Eight cooled, perforated discs collect salt from furnace exhaust. This is the right half of the lowest, which meets the gas first and must not block first. The whole disc above it has 4550 mm² open.

From the disc's centre, x points right and y runs along the split. A 6.35 mm water tube stands at (30, 0); it belongs to a closed loop over which the joined disc is lowered. A cover above and a saddle below, together spanning x = 10.5 to 36.5 and y = ±10, are screwed to each other by M3 screws at (30, ±7) and must be free to shift 0.5 mm. A 4 mm rod passes at (30, ±36).

The left half lies on top to x = 4, within y = ±66. M3 × 5 screws come down through it at (0, ±9). Its rim tabs, beyond y = ±68.5, step down before x = 3 and pass 0.9 mm below its underside.

A ring of 150 mm bore must pass over the disc. Expect 150 °C, ammonia and hydrogen chloride as dry gas at about 1 mbar, and hot washing. 200 a year.

Blocking is the risk, so the openings are large: half of each 50 mm hole centred on the split at y = ±39, and two 28 mm holes at (52, ±18). That is 1963 + 1232 = 3195 mm² in this half, against about 2275 in half of the disc above. The 28 mm holes stay 3.4 mm clear of the saddle, so it has whole metal to draw heat from.

The sheet is 0.8 mm 304, which fits the left half's 0.9 mm space. It is turret punched: one machine makes the round holes and draws the screw collars, with no special die for 200 a year. The collars add 1 mm of depth, because 0.8 mm alone holds under two turns of M3. They sit in the bridge between the tube slot and the 50 mm holes.

The 7 mm slot runs from the tube to the split, so that the loop can pass. The 4 mm holes at (30, ±7) give the clamp its 0.5 mm of shift. At the rim the sheet is cut back to x = 4 for the tabs. The 148 mm outline passes the ring.

The part in OpenSCAD (millimetres):

```openscad
// Disc D right.

$fn = 96;

LOOP_X = 30;
SHEET_T = 0.8;
DISC_D = 148;
LAP = 4;
TUBE_SLOT = 7;
TAB_Y = 68.5;
TAB_RELIEF = 2.5;
COVER_SCREW_Y = 7;
FLOAT_HOLE = 4;
PAN_D = 3;
LAP_COLLAR = 1;
ROD_X = 30;
ROD_Y = 36;
ROD_HOLE = 4.5;
CORNERS = [[-1, -1], [1, -1], [-1, 1], [1, 1]];
DISC_PORTS = [[50, [0, 39]], [28, [52, 18]]];  // diameter, place
LAP_SCREWS = [[0, -9], [0, 9]];
eps = 0.01;

module mirrored(diameter, x, y) {
    for (c = CORNERS)
        translate([c[0] * x, c[1] * y])
            circle(d = diameter);
}

// A flat half plate on +x, cut back at the rim for the joggles.
module lower_half(lap) {
    intersection() {
        union() {
            translate([LAP, -DISC_D / 2 - 1])
                square([DISC_D, DISC_D + 2]);
            translate([-lap, -(TAB_Y - TAB_RELIEF)])
                square([LAP + lap + eps, 2 * (TAB_Y - TAB_RELIEF)]);
        }
        circle(d = DISC_D, $fn = 360);
    }
}

module openings() {
    hull()
        for (i = [-1, 1])
            translate([i * LOOP_X, 0])
                circle(d = TUBE_SLOT);
    for (port = DISC_PORTS)
        mirrored(port[0], port[1][0], port[1][1]);
    mirrored(ROD_HOLE, ROD_X, ROD_Y);
    mirrored(FLOAT_HOLE, LOOP_X, COVER_SCREW_Y);
}

difference() {
    union() {
        linear_extrude(SHEET_T)
            difference() {
                lower_half(LAP);
                openings();
            }
        for (place = LAP_SCREWS)
            translate([place[0], place[1], -LAP_COLLAR])
                cylinder(d = PAN_D + SHEET_T, h = LAP_COLLAR + SHEET_T / 2);
    }
    for (place = LAP_SCREWS)
        translate([place[0], place[1], -LAP_COLLAR - eps])
            cylinder(d = PAN_D, h = LAP_COLLAR + SHEET_T + 2 * eps);
}
```
